Ten M8 screws clamp a stack of 0.4 mm friction discs to a rotating hub, each with about 30 kN. Their heads, 13 mm across and 8 mm high, must not bear on the thin discs directly. I need one part to go between.

Take the outer face of the last disc as zero. A plate that doesn't turn stands 12.05 mm away, and the heads must pass it freely at 70 rpm. The shaft through the middle is 55 mm in diameter. The spacers between the discs are 90 mm across, and the discs flex outside them.

The screws stand on a 73 mm circle, in ten of twelve places 30 degrees apart. In the other two places, opposite each other, 8 mm dowels sit in the hub behind 9 mm holes in the discs. If one works loose it must not reach the fixed plate. There is oil all round. We use 600 a year.

One ring under all ten heads does both jobs: it spreads their force and shuts in the dowels.

A head presses with 30,000 / (π/4 × (13² − 9²)) = 434 MPa, so I use spring steel. Through 2 mm of thickness the force spreads at 45 degrees to a 17 mm circle, and the last disc sees 30,000 / (π/4 × (17² − 9²)) = 184 MPa. The ring's 90 mm outside diameter just holds that circle. It also matches the spacers, so the last disc is gripped over the same area as the rest.

With heads of 8 mm on top, 2.05 mm remains to the fixed plate.

The ring has ten 9 mm holes and no more. The two closed places stop a loose dowel inside the stack. The 55.5 mm bore slips over the shaft. A plain flat outline like this is laser-cut from strip.

CAD program (build123d, mm):

```python
"""Disc washer."""

from math import cos, degrees, radians, sin
from build123d import *

CLEAR = {5: 5.5, 6: 6.6, 8: 9, 10: 11}
WHEEL_BORE = 55.5
DRUM_D = 90
RING_T = 2
SLIT_W = 1
BRIDGE_W = 6


def polar(r, angle):
    return r * cos(radians(angle)), r * sin(radians(angle))


def circle_of(d, count, start=0):
    return [polar(d / 2, start + 360 * i / count) for i in range(count)]


WHEEL_HOLES = circle_of(73, 12)
WHEEL_SCREWS = WHEEL_HOLES[1:6] + WHEEL_HOLES[7:]
bore = WHEEL_BORE
d = DRUM_D
thickness = RING_T
holes = WHEEL_SCREWS
screw = 8
slits = (0,)

count, *rows = slits
with BuildPart() as flat:
    with BuildSketch():
        Circle(d / 2)
        Circle(bore / 2, mode=Mode.SUBTRACT)
        with Locations(*holes):
            Circle(CLEAR[screw] / 2, mode=Mode.SUBTRACT)
        for row, r in enumerate(rows):
            half = 180 / count - degrees((BRIDGE_W + SLIT_W) / 2 / r)
            with PolarLocations(0, count, 180 * row / count):
                SlotArc(Edge.make_three_point_arc(polar(r, -half), (r, 0), polar(r, half)), SLIT_W, mode=Mode.SUBTRACT)
    extrude(amount=thickness)

result = flat.part
```
